Design the upper body of a robot mower, which covers its chassis and wheels. Datum: ground under the drive axle; x sideways, y aft, z up, in mm.

- Chassis: 3.5 screws from below at (±39, -127), (±137, 102), (±124, 327); seats at z 153, 194, 190.
- Top panel: 196 wide, y -123.5 to 363, rim 2.6 thick, lying in the body's back. Screws from below at (±73, -62), (±83, 60), (±83, 190), (±69, 320); its bosses end 13 under the skin.
- Tyres: radius 100 about z 100, x 148 to 187.
- Bumper: top at z 101, moves 10 aft.
- Contact holders: 11.3 x 39.7 at (±57, -153); 2.9 screws at y -140, 13 either side, seats at z 140.
- Rain cup: 17 across at (-107, 222), foot at z 227.
- Envelope: 670 x 420 x 280.
- Someone may lift the mower by it: 100 N.
- Sun, rain, knocks. 50,000 a year.

A large curved skin that lives in the sun suits injection-moulded ASA, which keeps its strength and takes paint. The wall is 3 mm, but 2.4 mm in the ledge under the top panel and 1.8 mm at the sunk chin.

The body is open below and ends at z 104, 3 mm over the bumper. Over the middle 190 mm of the nose a notch lifts the rim to z 108, 7 mm over the bumper. Round each tyre it has an arch of 110 mm radius, so 10 mm stays free for grass and mud. The arch edges are bevelled.

The top panel lies in a rebate 2.9 mm deep. A ledge about 21 mm wide carries it, with a sunk seat for each of its eight bosses, and the middle is an open window. That saves material and reduces the area that the press must hold shut. But at the two seats at (±69, 320) the window leaves a wall of only 0.5 to 0.9 mm, too thin to fill surely. Before the mould is made, the window must step round these seats so that 2 mm of wall stays; the model below still lacks this step.

Six bosses reach down to the chassis, and all screws enter from below, so none shows. Lifted with 100 N, each carries about 17 N if they share evenly. Four smaller bosses hold the contact holders beside their slots, and a 17.1 mm hole takes the rain cup.

The mould parts at the rim and round the arches; a slide forms the sunk chin.

CAD program (build123d, mm):

```python
"""Shell. The silver body, open below, with a window for the top panel."""

import math
from bisect import bisect
from functools import cache
from build123d import *

WALL = 3
DRAFT = 1
PIN_DRAFT = 0.6
BOSS_D, PILOT_D, CLEAR_D = 7.6, 2.8, 4  # for 3.5 thread-forming screws
SMALL_BOSS_D = 6.2
SMALL_PILOT_D = 2.3
AXLE_Z = 100
RIM_Z = 104
BACK_ROWS = [
    (-204, 121, 1.3, 86), (-170, 145, 1.32, 90), (-140, 164.4, 1.33, 93.5), (-110, 181.7, 1.35, 98),
    (-75, 198, 1.35, 104), (-40, 211.3, 1.35, 108), (0, 223.4, 1.3, 111), (40, 232.7, 1.2, 113.5),
    (80, 239.5, 1.13, 115), (120, 244.2, 1.08, 116), (160, 246.9, 1.05, 116.5), (200, 247.4, 1.04, 116),
    (250, 245, 1.05, 114.5), (300, 240, 1.08, 112), (350, 233.5, 1.12, 108), (416, 223, 1.2, 101),
]
FLANK_STEPS = (0, 10, 22, 40, 60, 110)
FLANK_ROWS = [
    (0, -1, 0.5, 6, 15, 40), (0, -2, -1, 5, 14, 40), (0, -3.2, -2.6, 3.5, 14, 42), (0, -4.5, -4, 3.8, 16, 48),
    (0, -5, -4, 6.5, 21, 57), (0, -5.5, -4.5, 7, 22, 58), (0, -5.5, -6, 3.5, 17, 50), (0, -5.5, -9, -6.5, 0, 17),
    (0, -5.5, -11.5, -19.5, -28, -50), (0, -6, -13.5, -27, -43, -86), (0, -5.8, -13.8, -28, -45.5, -95), (0, -5.5, -13, -27, -44, -93),
    (0, -5, -12, -25, -41, -88), (0, -4.2, -10.5, -22, -37, -82), (0, -3.6, -9, -19.5, -33, -76), (0, -3.2, -8, -18, -31, -72),
]
WING_STEPS = (0, 60, 110, 150, 184, 198)
WING_ROWS = [
    (-10, 198, 191.5, 173, 150, 119, 103), (0, 192.5, 186, 168.5, 147, 118, 103), (12, 188, 182, 165, 144, 117.5, 104),
    (22, 184, 177, 159.5, 139.5, 117, 106), (35, 179, 170, 151, 133, 116.5, 109), (53, 172, 160, 141, 126.5, 116, 111),
    (74, 168, 155, 136, 123, 115.5, 112.5), (96, 178, 163, 140, 124, 115.5, 112.5), (115, 215, 193, 162, 134, 116, 110),
    (130, 280, 252, 210, 162, 121, 105), (144, 370, 340, 290, 222, 146, 112),
]
ARCH_R, ARCH_BEVEL = 110, 1.6
CHIN_Z, CHIN_X, CHIN_END = 119, 121, (185, -133)
CHIN_FACET = [(0, 96, 0), (158, 96, 0), (CHIN_X, CHIN_Z, 3), (0, CHIN_Z, 0)]  # x, z
CHIN_NOTCH = [(0, 96, 0), (116, 96, 0), (95, 108, 3), (0, 108, 0)]
CHIN_SINK = 1.2  # the facet is sunk evenly, not undercut, so that the core draws
FLANK_PLAN = [(185, -40), (185, 40), (182, 120), (177, 205), (171.5, 275), (165, 311), (153, 337), (135, 358), (105, 379), (69, 395.5),
    (36, 405), (0, 408.5)]
FLANK_LEVELS = [(96, 0, 0), (125, 1.2, 0.6), (143, 4, 1), (150, 5.1, 3), (186, 10.6, 7), (210, 14.3, 20), (220, 15.8, 21), (256, 21.4, 52)]
SHELL_SCREWS = [(39, -127, 153), (137, 102, 194), (124, 327, 190)]  # x, y and the height of the seat
PANEL_PLAN = [(0, -123.5), (32, -121), (62, -113), (78, -100), (85, -80), (90, -35), (94.5, 19), (97, 79), (98, 148), (95, 225), (89, 290),
    (83, 326), (72, 346), (46, 358), (0, 363)]
PANEL_WALL = 2.6
PANEL_SCREWS = [(73, -62), (83, 60), (83, 190), (69, 320)]
CONTACT_X, CONTACT_Y, CONTACT_LENGTH, CONTACT_WIDTH = 57, -153, 40, 11.6
CONTACT_SEAT_Z = 140
CONTACT_SCREW_X = 13
CONTACT_SCREW_Y = -140
RAIN_X = -107
RAIN_Y = 222
RAIN_D = 17
RAIN_Z = 227


def tan(degrees):
    return math.tan(math.radians(degrees))


def polar(radius, degrees):
    return radius * math.cos(math.radians(degrees)), radius * math.sin(math.radians(degrees))


def fair(xs, ys):
    """The natural cubic spline through the points, as a function."""
    steps = [b - a for a, b in zip(xs, xs[1:])]
    slopes = [(b - a) / h for a, b, h in zip(ys, ys[1:], steps)]
    lead, rest = [0], [0]
    for h, g, p, q in zip(steps, steps[1:], slopes, slopes[1:]):
        pivot = 2 * (h + g) - h * lead[-1]
        lead.append(g / pivot)
        rest.append((6 * (q - p) - h * rest[-1]) / pivot)
    bends = [0]
    for a, b in zip(lead[::-1], rest[::-1]):
        bends.insert(0, b - a * bends[0])

    def value(x):
        k = min(max(bisect(xs, x) - 1, 0), len(steps) - 1)
        t = (x - xs[k]) / steps[k]
        return (1 - t) * ys[k] + t * ys[k + 1] - t * (1 - t) * ((2 - t) * bends[k] + (1 + t) * bends[k + 1]) * steps[k] ** 2 / 6

    return value


def spaced(first, last, count):
    return [first + (last - first) * k / (count - 1) for k in range(count)]


def pairs(places):
    """Each place on the left and on the right."""
    return [(side * x, *rest) for x, *rest in places for side in (1, -1)]


def whole(half):
    """A symmetric outline from its left half; corners on the centre line that don't turn are dropped."""
    full = [*half, *((-x, *rest) for x, *rest in reversed(half) if x)]
    return [c for c in full if c[0] or len(c) < 3 or c[2]]


def oblong(x0, y0, x1, y1, radius=0):
    return [(x0, y0, radius), (x1, y0, radius), (x1, y1, radius), (x0, y1, radius)]


def square(width, length, radius=0, x=0, y=0):
    return oblong(x - width / 2, y - length / 2, x + width / 2, y + length / 2, radius)


def outline(corners, z=0, inset=0):
    """The wire of an outline at height z, drawn in by inset, with its corners rounded."""
    points, runs = [Vector(x, y, z) for x, y, _ in corners], []
    for k, (_, _, radius) in enumerate(corners):
        a, b = (points[k] - points[k - 1]).normalized(), (points[(k + 1) % len(points)] - points[k]).normalized()
        turn, inward = math.atan2(a.cross(b).Z, a.dot(b)), Vector(0, 0, 1).cross(a + b).normalized()
        corner = points[k] + inward * inset / math.cos(turn / 2)
        radius = radius and max(radius - math.copysign(1, turn) * inset, 0.5)
        reach, rise = radius * math.tan(abs(turn) / 2), math.copysign(radius / math.cos(turn / 2) - radius, turn)
        runs.append((corner - a * reach, corner + inward * rise, corner + b * reach))
    edges = []
    for run, following, corner in zip(runs, runs[1:] + runs[:1], corners):
        edges += [Edge.make_three_point_arc(*run)] if corner[2] else []
        edges.append(Edge.make_line(run[2], following[0]))
    return Wire(edges)


def block(corners, z0, z1, inset=0, draft=DRAFT):
    """A drafted block: it has its size at z0 and narrows toward z1."""
    return Solid.make_loft([outline(corners, z0, inset), outline(corners, z1, inset + abs(z1 - z0) * tan(draft))], ruled=True)


def peg(x, y, z0, z1, d, draft=PIN_DRAFT):
    """A drafted boss or core pin: it has its diameter at z0 and narrows toward z1."""
    base, height = Plane((x, y, z0), x_dir=(1, 0, 0), z_dir=(0, 0, z1 - z0)), abs(z1 - z0)
    return Solid.make_cone(d / 2, d / 2 - height * tan(draft), height, base) if draft else Solid.make_cylinder(d / 2, height, base)


def bore(x, y, z0, z1, d):
    return peg(x, y, z0, z1, d, 0)


def boss(x, y, tip, root, d=BOSS_D):
    """A screw boss, which widens toward its root."""
    return peg(x, y, tip, root, d, -PIN_DRAFT)


def slab(x0, y0, z0, x1, y1, z1):
    return Solid.make_box(x1 - x0, y1 - y0, z1 - z0, Plane((x0, y0, z0)))


def across(solid):
    """Turns what was drawn in (y, z) along x."""
    return solid.transform_shape(Plane.YZ.reverse_transform)


def lengthwise(solid):
    """Turns what was drawn in (x, z) along -y."""
    return solid.transform_shape(Plane.XZ.reverse_transform)


def at(x=0, y=0, z=0, turn=0):
    return Location((x, y, z), (0, 0, turn))


def twins(solid):
    return [solid, solid.mirror(Plane.YZ)]


def shifted(points, inset, closed=False):
    """Points of an anticlockwise plan curve, each moved square to it by its inset."""
    ring = [points[-1], *points, points[0]] if closed else [points[0], *points, points[-1]]
    insets, out = inset if isinstance(inset, list) else [inset] * len(points), []
    for before, point, after, depth in zip(ring, ring[1:], ring[2:], insets):
        legs = [(Vector(b) - Vector(a)).normalized() for a, b in ((before, point), (point, after)) if a != b]
        inward = Vector(0, 0, 1).cross(sum(legs, Vector())).normalized()
        out.append((point[0] + inward.X * depth, point[1] + inward.Y * depth))
    return out


def curve(points, like, closed=False):
    """A spline through points, paced like the plan curve that they come from, so that lofts between such splines don't twist."""
    marks = [0]
    for a, b in zip(like, like[1:] + like[:closed]):
        marks.append(marks[-1] + math.dist(a, b))
    return Edge.make_spline([Vector(p) for p in points], parameters=marks, periodic=closed)


def closed_by(edges, *corners):
    """A wire of the edges, closed through the corners."""
    way = [edges[-1] @ 1, *corners, edges[0] @ 0]
    return Wire([*edges, *(Edge.make_line(a, b) for a, b in zip(way, way[1:]))])


BACK_YS = [row[0] for row in BACK_ROWS]
ridge, crown, bonnet_edge = (fair(BACK_YS, [row[k] for row in BACK_ROWS]) for k in (1, 2, 3))
flank_rises = [fair(BACK_YS, column) for column in zip(*FLANK_ROWS)]
wing_radii = [fair([row[0] for row in WING_ROWS], column) for column in list(zip(*WING_ROWS))[1:]]


def bonnet(x, y):
    return ridge(y) - crown(y) * x * x / 1000


def flank(x, y):
    return bonnet(bonnet_edge(y), y) + fair(FLANK_STEPS, [rise(y) for rise in flank_rises])(abs(x) - bonnet_edge(y))


def under(surface, x, y, depth):
    """The height at which a wall of that thickness ends under a surface."""
    return surface(x, y) - depth * math.hypot(1, surface(x + 0.5, y) - surface(x - 0.5, y), surface(x, y + 0.5) - surface(x, y - 0.5))


def arch(half_width, y, edge, middle):
    return Edge.make_bezier((half_width, y, edge), (0, y, 2 * middle - edge), (-half_width, y, edge))


@cache
def below(surface, depth=0):
    """All that lies under the given surface, by depth or more."""
    half = 130
    return Solid.make_loft([
        closed_by([arch(half, y, under(surface, half, y, depth), under(surface, 0, y, depth))], (-half, y, 40), (half, y, 40))
        for y in spaced(BACK_YS[0], BACK_YS[-1], 20)])


def back(depth):
    """All that lies under bonnet, valleys and shoulders."""
    sections = []
    for y in spaced(BACK_YS[0], BACK_YS[-1], 28):
        edge = bonnet_edge(y)
        xs = [edge + (197 - edge) * t ** 1.3 for t in spaced(0, 1, 9)]
        side = [(x, y, under(flank, max(x, edge + 1), y, depth) + flank(x, y) - flank(max(x, edge + 1), y)) for x in xs]
        pace = [(t ** 1.3, 0) for t in spaced(0, 1, 9)]
        edges = [curve(side[::-1], pace[::-1]), arch(edge, y, side[0][2], under(bonnet, 0, y, depth)),
            curve([(-x, y, z) for x, y, z in side], pace)]
        sections.append(closed_by(edges, (-197, y, 80), (197, y, 80)))
    return Solid.make_loft(sections)


def wing(x, angle):
    radii = [radius(angle) for radius in wing_radii]
    return fair([*(-s for s in WING_STEPS[:0:-1]), *WING_STEPS], [*radii[:0:-1], *radii])(x)


def outside_wings(depth):
    """The air ahead of the nose and over the wheels."""
    def point(x, angle, radius=None):
        if radius is None:
            slopes = wing(x + 0.5, angle) - wing(x - 0.5, angle), math.degrees(wing(x, angle + 0.5) - wing(x, angle - 0.5)) / wing(x, angle)
            radius = wing(x, angle) - depth * math.hypot(1, *slopes)
        ahead, up = polar(radius, angle)
        return x, -ahead, AXLE_Z + up

    xs = [x for x, in whole([(x,) for x in (0, 40, 80, 115, 145, 170, 185, 198)])]
    xs.sort()
    return Solid.make_loft([
        closed_by([curve([point(x, angle) for x in xs], [(x, 0) for x in xs])], point(xs[-1], angle, 420), point(xs[0], angle, 420))
        for angle in spaced(WING_ROWS[0][0], WING_ROWS[-1][0], 17)])


def nose_y(x, z):
    angle = 0
    for _ in range(4):
        angle = math.degrees(math.asin((z - AXLE_Z) / wing(x, angle)))
    return -polar(wing(x, angle), angle)[0]


@cache
def sides(depth=0):
    """All that lies within chin, flanks and tail."""
    plan = [CHIN_END, *FLANK_PLAN, *((-x, y) for x, y in [CHIN_END, *FLANK_PLAN][-2::-1])]
    crease = [(x, nose_y(x, CHIN_Z)) for x in spaced(-CHIN_X, CHIN_X, 7)]
    rings = []
    for k, (z, at_flank, at_tail) in enumerate(FLANK_LEVELS):
        lower, upper = FLANK_LEVELS[max(k - 1, 0)], FLANK_LEVELS[min(k + 1, len(FLANK_LEVELS) - 1)]
        lean, draft = (upper[2] - lower[2]) / (upper[0] - lower[0]), (z - CHIN_Z) * tan(DRAFT)
        aft = [min(max((y - 40) / 160, 0), 1) for _, y in plan]
        tail = [max((y - 250) / 158, 0) for _, y in plan]
        drawn = [(x * (1 - (a * at_flank + (1 - a) * (z - FLANK_LEVELS[0][0]) * tan(0.7)) / 180), y - t * at_tail)
            for (x, y), a, t in zip(plan, aft, tail)]
        ring = shifted(drawn, [depth * math.hypot(1, lean * t) for t in tail])
        ring[0], ring[-1] = ((x, y + draft + depth * 0.7) for x, y in (ring[0], ring[-1]))
        front = [(x, y + draft, z) for x, y in shifted(crease, depth)]
        around = curve([(x, y, z) for x, y in ring], plan)
        rings.append(closed_by([curve(front, crease), Edge.make_line(front[-1], around @ 0), around]))
    return Solid.make_loft(rings, ruled=True)


@cache
def hull(depth):
    """The shell's outer body, or the room in it at that depth."""
    return (back(depth) & sides(depth)).cut(outside_wings(depth)).solid()


def panel_ring(inset, z):
    plan = whole(PANEL_PLAN)
    insets = [inset(y) for _, y in plan] if callable(inset) else inset
    return Wire([curve([(x, y, z(x, y) if callable(z) else z) for x, y in shifted(plan, insets, True)], plan, True)])


def panel_prism(inset, draft=DRAFT):
    """The top panel's outline as a drafted prism that has its size at mid height."""
    return Solid.make_loft([panel_ring(inset + (z - 210) * tan(draft), z) for z in (150, 270)], ruled=True)


def arches(radius=ARCH_R, reach=200):
    return twins(across(bore(0, AXLE_Z, 170, reach, 2 * radius)))


def arch_bevels(reach=200):
    """The air outside the bevel that runs round each wheel arch."""
    sections = []
    for angle in spaced(-1, 181, 9):
        spot = lambda x, radius: (x, polar(radius, angle)[0], AXLE_Z + polar(radius, angle)[1])
        x = max(point.X for point, _ in sides().find_intersection_points(Axis(spot(0, ARCH_R), (1, 0, 0)))) - ARCH_BEVEL
        sections.append(Wire.make_polygon([spot(x - 1, ARCH_R - 1), spot(x + 3, ARCH_R + 3), spot(reach, ARCH_R + 3), spot(reach, ARCH_R - 1)]))
    return twins(Solid.make_loft(sections))


def chin(plan, reach=210):
    """A prism that runs forward through the nose."""
    return lengthwise(block(whole(plan), 140, reach, draft=0))


def contact_slot(inset=0):
    return square(CONTACT_WIDTH - 2 * inset, CONTACT_LENGTH - 2 * inset, CONTACT_WIDTH / 2 - inset - 0.3)


def panel_seat(x, y):
    """The height at which a boss of the top panel stands on the shell."""
    return round(bonnet(x, y) - 13)


ledge = PANEL_WALL + 0.3
wells = [(x, y, panel_seat(x, y)) for x, y in pairs(PANEL_SCREWS)]
contact_bosses = [(x + side * CONTACT_SCREW_X, CONTACT_SCREW_Y) for x in (CONTACT_X, -CONTACT_X) for side in (1, -1)]
rebate = Solid.make_loft([panel_ring(inset, lambda x, y: bonnet(x, y) + rise) for inset, rise in ((0.15, -8), (-0.25, 8))], ruled=True)
with BuildPart() as shell:
    add(hull(0))
    add(hull(WALL).cut(panel_prism(-2.6).cut(below(bonnet, ledge + 2.4))), mode=Mode.SUBTRACT)
    add([slab(-200, -210, 70, 200, 420, RIM_Z), *arches()], mode=Mode.SUBTRACT)
    add(arch_bevels(), mode=Mode.SUBTRACT)
    add([chin(CHIN_FACET).cut(hull(CHIN_SINK)), chin(CHIN_NOTCH)], mode=Mode.SUBTRACT)
    # rebate and window for the top panel, with a sunk seat for each of its bosses
    add([peg(x, y, z - PANEL_WALL, bonnet(x, y), 15, -2) & below(bonnet, ledge + 1) for x, y, z in wells])
    add(rebate.cut(below(bonnet, ledge)), mode=Mode.SUBTRACT)
    add(panel_prism(21, 0), mode=Mode.SUBTRACT)
    add([peg(x, y, z, z + 22, 10, -2) for x, y, z in wells], mode=Mode.SUBTRACT)
    add([bore(x, y, z - 4, z + 1, CLEAR_D) for x, y, z in wells], mode=Mode.SUBTRACT)
    # bosses for the chassis and the contact holders
    add([boss(x, y, z, z + 34) & hull(WALL / 2) for x, y, z in pairs(SHELL_SCREWS)])
    add([boss(x, y, CONTACT_SEAT_Z, 170, SMALL_BOSS_D) & below(bonnet, WALL / 2) for x, y in contact_bosses])
    add([peg(x, y, z, z + 40, PILOT_D) & hull(WALL * 0.7) for x, y, z in pairs(SHELL_SCREWS)], mode=Mode.SUBTRACT)
    add([peg(x, y, CONTACT_SEAT_Z, bonnet(x, y) - 3.5, SMALL_PILOT_D) for x, y in contact_bosses], mode=Mode.SUBTRACT)
    # slots for the charging blades, seat for the rain sensor
    add([at(x, CONTACT_Y) * block(contact_slot(), 125, 180, draft=0) for x in (CONTACT_X, -CONTACT_X)], mode=Mode.SUBTRACT)
    add(bore(RAIN_X, RAIN_Y, RAIN_Z - 5, 250, RAIN_D + 0.1), mode=Mode.SUBTRACT)

result = shell.part
```
